Two rails tie the rear cross tube of a welded frame to its front hoop, above the hull of a firefighting robot that is wet most of its working life. Both neighbours are round tubes of 30 mm, square to the rail and level with it, with axes 886 mm apart. From the rear axis, a plate 4 mm thick and 108 mm long is welded along the underside at 385 mm; it steadies an actuator's beam that is itself screwed to the hull. At 748 mm a plastic rest under a lowered deck lands on top, with up to 1,600 N on each rail. Eighty rails a year.

The landing load sets the section. Taken as resting on its ends alone, the rail bends with 1,600 × 138 × 748 / 886 mm = 186 Nm at the rest. A 30 x 3 mm tube has a section modulus of 1,565 mm³, so it sees 119 MPa, below the 205 at which 304 yields. The welded ends only help.

The same 30 mm as its neighbours lets each end be coped to a full saddle, so that the weld runs all round with no gap to fill. A notching jig cuts both saddles, in line with each other, on axes 886 mm apart. Between the saddles the tube is plain: the hanger plate is welded on and the rest only lies on it, so neither needs a hole that would let water in. Stainless 304 needs no coating, which the landing deck would wear through.

The part in CadQuery (millimetres):

```python
"""Side rail."""

import math
import cadquery as cq

HINGE_Y = -488
HOOP_Y = 398
TUBE_D = 30
FRAME_WALL = 3


def tube(d, wall, z0, z1):
    return (
        cq.Workplane("XY", origin=(0, 0, z0))
        .circle(d / 2)
        .circle(d / 2 - wall)
        .extrude(z1 - z0)
    )


def cope_start(d, mate):
    """How far from the mate's axis a coped tube of diameter d begins."""
    return max(math.ceil(math.sqrt(mate**2 - d**2) / 2) + 1, 5)


def make_side_rail():
    span, start = HOOP_Y - HINGE_Y, cope_start(TUBE_D, TUBE_D)
    mates = (
        cq.Workplane("YZ")
        .pushPoints([(0, 0), (0, span)])
        .circle(TUBE_D / 2)
        .extrude(TUBE_D, both=True)
    )
    return tube(TUBE_D, FRAME_WALL, start, span - start).cut(mates)


result = make_side_rail()
```
